This conductor takes 200 A from the left pole's fuse clip to its outgoing cable lug. It is fixed flat to the underside of a moulded base, which can be recessed and drilled to suit.

Measure x from the middle pole and y from the line end. The clip, 25 mm long, bolts on with one M6 screw at (-92, 343). The lug, 28 mm along x and 24 along y, is centred at (-11, 402.5) and has two M6 fixings at x -19.5 and -2.5. Its cable screw is tightened hard, and that torque ends up in the strap.

The middle pole's copper has its nearest corners at (-29, 365), (11, 365), (29, 377) and (29, 388): keep 25.4 mm of air to it. The earthed end wall's inner face is at y 427.5: keep 12.7 mm. Current density must stay below 3.5 A/mm². 1,500 a year, indoors.

The lug sits 81 mm to the side of the clip, so the strap leaves the clip straight, turns diagonally and ends in a pad along x. Everything lies in one plane; it is laser-cut from 4 mm ETP copper and tinned, with no bends.

Two clearances place the pad. Its rear edge at y 414.5 leaves 13 mm to the end wall, and its front edge at 390.5 leaves 25.5 mm to the middle pole's copper. The pad ends at x 3, which is 26 mm from the next strap. There is no room to make it wider.

The strap is 22 mm wide at the clip and 24 at the lug. Past the clip, the tightest section is at the 5.5 mm screw hole: (22 - 5.5) x 4 = 66 mm², or 3.0 A/mm². A second screw sits beside the lug. The bent outline, set in a matching recess, takes the torque of the cable screw.

The part in build123d (millimetres):

```python
"""Left load strap."""

from build123d import *

COPPER = 4
CLEAR5 = 5.5
SNUG6 = 6.2
CLEAR6 = 6.6
STRAP_WIDE = 22
POLES = (-92, 0, 92)
JAW_WIDE = 25
LOAD_CLIP_Y = 343
LUG_HOLES = (-8.5, 8.5)
LOAD_LUGS = [(-11, 402.5), (43, 376), (97, 402.5)]  # left, middle and right pole; the cables leave toward -x, with 165 or more to the box's side, UL 98's bending space for 3/0 AWG
LOAD_SCREWS = [[(-92, 361), (-40, 402.5)], [(-22, 358), (36, 358)], [(96, 361), (96, 383)]]


def level(z):
    return Plane.XY.offset(z)


def outline(*corners):
    """A polygon in the sketch that is being drawn; a corner is (u, v) or (u, v, radius)."""
    with BuildSketch() as polygon:
        with BuildLine():
            Polyline([corner[:2] for corner in corners], close=True)
        make_face()
        for u, v, radius in (corner for corner in corners if len(corner) == 3):
            fillet(polygon.vertices().sort_by_distance((u, v, 0))[0], radius)
    add(polygon.sketch)


def pads(plane, high, size, *points, taper=0, mode=Mode.ADD):
    """Extrudes a circle (diameter) or a rounded rectangle (wide, long, radius) at each point."""
    with BuildSketch(plane) as faces, Locations(*points):
        RectangleRounded(*size) if isinstance(size, tuple) else Circle(size / 2)
    extrude(faces.sketch, high, taper=taper, mode=mode)


def holes(plane, size, *points, reach=6):
    """Cuts through the sheet that lies within reach of the plane."""
    pads(plane.offset(-reach), 2 * reach, size, *points, mode=Mode.SUBTRACT)


def load_strap_outline(n):
    arms = [[(-81, 366, 8), (-50, 390.5, 8), (3, 390.5, 2), (3, 414.5, 2), (-55, 414.5, 12), (-103, 376, 12)],
            [(11, 350, 1), (45, 350, 5), (57, 364, 5), (57, 388, 2), (29, 388, 2), (29, 377, 2), (11, 365, 8), (-29, 365, 3), (-29, 350, 3), (-11, 350, 1)],
            [(103, 350, 2), (111, 358, 3), (111, 414.5, 2), (83, 414.5, 2), (83, 358, 2), (81, 355, 2)]]
    outline(*[(POLES[n] + s * STRAP_WIDE / 2, LOAD_CLIP_Y - JAW_WIDE / 2, 3) for s in (-1, 1)], *arms[n])


def each_pole(*points):
    return [(x + u, y) for u, y in points for x in POLES]


LOAD_BOLTS = each_pole((0, LOAD_CLIP_Y))
n = 0

with BuildPart() as strap:
    with BuildSketch():
        load_strap_outline(n)
    extrude(amount=COPPER)
    holes(level(0), SNUG6, LOAD_BOLTS[n])
    holes(level(0), CLEAR6, *[(LOAD_LUGS[n][0] + u, LOAD_LUGS[n][1]) for u in LUG_HOLES])
    holes(level(0), CLEAR5, *LOAD_SCREWS[n])

result = strap.part
```
